A sloping steel tube, 70 mm wide and 50 mm high, rises rearward at 40° from the back of an upright post on an exercise machine. It carries a cable pulley, and its welded root sees about 550 N m of bending and 120 N m of twist at every repetition. The joint needs reinforcing on both sides.

- Datum: the point where the tube's centre line meets the post's rear face.
- The post is also 70 mm wide, flush with the tube's sides, and 50 mm deep. Both have 6 mm outer corner radii.
- A bearing hub, 60 mm across, passes through the post and stands out on both sides. Its axis is 25 mm ahead of the datum and 55 mm above it.
- On one side a disc turns about the hub's axis, 10 mm off the tubes' faces. Its rim carries two parts that come nearer: a flange 7 mm off the faces, from 104 mm radius outward, and a cable clamp 3 mm off them, from 106.5 mm outward. Both sweep past below the joint. The tip of a locking pin stands 1.5 mm out of the disc, 84 mm from the axis, and sweeps across the joint 8.5 mm off the faces.
- 4,000 a year, two to a machine. Dry indoor use.

The root weld should not carry the bending alone, so a flat plate on each side ties the stub's side wall to the post's. One outline serves both sides. It is laser cut from 6 mm S235, which leaves 4 mm to the turning disc and 2.5 mm to the pin's tip, then welded on and powder-coated with the frame.

The shape follows the two tubes. On the stub it narrows to 36 mm, 60 mm up the slope. There it lies on the flat of the 50 mm side, inside the corner radii. On the post it laps 38 of the 50 mm and runs from 45 mm below the datum to 18 mm above.

The upper limit comes from the hub, whose underside is 25 mm above the datum: 7 mm remains between them. The lower limit comes from the disc's rim. The plate's farthest corner is 101 mm from the hub's axis, which leaves 3 mm of radius to the flange and 5.5 mm to the cable clamp. All corners are rounded to 5 mm, so the weld can run round them without a sharp start.

The part in CadQuery (millimetres):

```python
"""Gusset. Laps the sides of the cam post and the stub, about the middle of the stub's root."""

from math import cos, radians, sin
import cadquery as cq

THICK = 6
STUB_RISE = 40


def polar(r, angle):
    return r * cos(radians(angle)), r * sin(radians(angle))


back, low, high, reach, half = -38, -45, 18, 60, 18
ends = [cq.Vector(*polar(reach, STUB_RISE)) + cq.Vector(*polar(half, STUB_RISE + turn)) for turn in (-90, 90)]

result = (
    cq.Workplane("XY")
    .polyline([(back, low), (-10, low), *ends, (0, high), (back, high)])
    .close()
    .extrude(THICK)
    .edges("|Z")
    .fillet(5)
)
```
